We need a carrier that holds a battery charger beside a ceiling rail, one per installation, 300 a year. Take the hanger rod's axis at the rail's top face as datum, with x across the rail.

The rail is 56 mm wide, so its top runs from x = −28 to +28. A 19 mm slot runs along the middle of that top, and an M10 hanger rod comes up through it at the datum. Above the carrier sits the foot of a steel brace, and the gap between rail and brace foot must be 4 mm, as at every other hanger. The hanger's nut clamps the stack.

The charger is a box 76 mm wide, 190 mm along the rail and 78 mm high, of 600 g. Its top is level with the rail's top and its middle is at x = −68. It has two M4 threads in its top, at x = −68 and 30 mm either way along the rail. Sprung contacts under it are pushed up with 2 N each when a lift docks. The room is dry and the part can be seen from below.

The carrier has to fill a 4 mm gap and reach 40 mm past the rail's edge to the charger's screws. A flat plate does both, so I cut it by laser from 4 mm S235 and powder coat it white.

Strength isn't the issue. The charger weighs 5.9 N, and at 40 mm from the rail's edge it bends an 80 mm wide plate to about 1 MPa. The width comes from the screws: they are 60 mm apart, and I leave 10 mm beyond each. Across the rail the plate runs from the far edge, x = +28, to x = −83, which is 15 mm past the screws. So it bridges the rail's slot and bears on the top on both sides of it, under the brace foot, and the clamped faces keep it from turning about the rod.

The rod's hole is 11 mm and the charger's are 4.5 mm, ordinary clearance for M10 and M4. The corners are rounded to 6 mm. The plate ends short of the charger's outer side, so no steel edge sticks out.

CAD program (FreeCAD, mm):

```python
"""Charger plate. A flat plate that carries the charger beside the rail."""

import FreeCAD as App
import Part
from FreeCAD import Vector

CLEAR = {3: 3.4, 4: 4.5, 5: 5.5, 6: 6.6, 8: 9, 10: 11, 12: 13.5}  # clearance holes, ISO 273
RAIL_W = 56
ROD = 10
SADDLE_T = 4
CHARGER_X = -68
CHARGER_SCREW_Y = 30


def span(x0, x1, y0, y1, height, radius=0):
    """A rectangular plate between its limits, with rounded corners."""
    box = Part.makeBox(x1 - x0, y1 - y0, height, Vector(x0, y0, 0))
    if not radius:
        return box
    corners = [e for e in box.Edges if abs(e.tangentAt(e.FirstParameter).z) > 0.99]
    return box.makeFillet(radius, corners)


plate = span(CHARGER_X - 15, RAIL_W / 2, -CHARGER_SCREW_Y - 10, CHARGER_SCREW_Y + 10, SADDLE_T, 6)
holes = [Part.makeCylinder(CLEAR[ROD] / 2, SADDLE_T + 2, Vector(0, 0, -1))]
for y in (-CHARGER_SCREW_Y, CHARGER_SCREW_Y):
    holes.append(Part.makeCylinder(CLEAR[4] / 2, SADDLE_T + 2, Vector(CHARGER_X, y, -1)))

result = plate.cut(holes)
Part.show(result)
```
